The front of a small magnet housing, 60 mm wide and 128 mm high, has to be closed while a rocking tongue passes through it. Heights count from the housing's foot, widths from its middle: the housing has M3 threads at ±26 mm, 17 and 96 mm up; the tongue is 24 mm wide and moves between 11.6 and 25 mm up, over all its settings, but its end is 10 mm high and is threaded through at assembly with its top at 32.5 mm. A stop bracket sits on the cover's front, held from inside by two M3 screws at ±4.5 mm, 38 mm up, and takes an upward push of 3 N, 13 mm in front of the cover. Forty are wanted each year.

A flat sheet does all of this, so the cover is cut by laser from 2 mm aluminium 5052-H32 and anodised. Every feature is a through-cut, and no tool has to be made for 40 a year.

The window follows from assembly more than from running. In use the tongue needs the height from 11.6 to 25 mm. To let its thicker end through, the window runs from 11 to 33 mm. It is 32 mm wide, which leaves 4 mm on each side of the tongue.

Four 3.4 mm holes take the housing's screws, and two more, 5 mm above the window, hold the stop bracket. The bracket's push gives 3 × 13 = 39 N·mm, which 2 mm sheet carries without trouble. The outline is the housing's own, 60 × 128 mm, so it also covers the edge at the top.

The part in OpenSCAD (millimetres):

```openscad
// Magnet front cover.

$fn = 96;

CLEAR = 3.4;  // clearance hole for M3
SHEET = 2;
CELL = 30;
PILLAR_TOP = 238;
STEM_L = 8;
BEAM_T = 25;
BEAM_TOP = PILLAR_TOP + BEAM_T;
TONGUE_HALF = 12;
DROP_STOP_Z = 305;
DROP_SCREWS = 4.5;
BOX_TOP = 391;
BOX_WALL = 8;
BOX_SCREWS_Z = [280, 359];
BOX_WINDOW = [274, 296];
BOX_SCREW_X = CELL - BOX_WALL / 2;
WINDOW_R = 1;

module oblong(us, vs, radius = 0) {
    offset(r = radius) offset(delta = -radius)
        translate([us[0], vs[0]])
            square([us[1] - us[0], vs[1] - vs[0]]);
}

// Screw holes at x either side of the middle, at height z
module screw_pair(x, z) {
    for (side = [-1, 1])
        translate([side * x, z]) circle(d = CLEAR);
}

// Front view: x across, y up from the housing's foot.
// The heights above count from the bench; the foot is at BEAM_TOP.
module housing_cover() {
    difference() {
        oblong([-CELL, CELL], [0, BOX_TOP - BEAM_TOP]);
        oblong([-TONGUE_HALF - 4, TONGUE_HALF + 4],
               [BOX_WINDOW[0] - BEAM_TOP, BOX_WINDOW[1] - BEAM_TOP], WINDOW_R);
        for (z = BOX_SCREWS_Z)
            screw_pair(BOX_SCREW_X, z - BEAM_TOP);
    }
}

module cover() {
    translate([0, SHEET, 0]) rotate([90, 0, 0])
        linear_extrude(SHEET)
            difference() {
                housing_cover();
                screw_pair(DROP_SCREWS, DROP_STOP_Z - STEM_L / 2 - BEAM_TOP);
            }
}

cover();
```
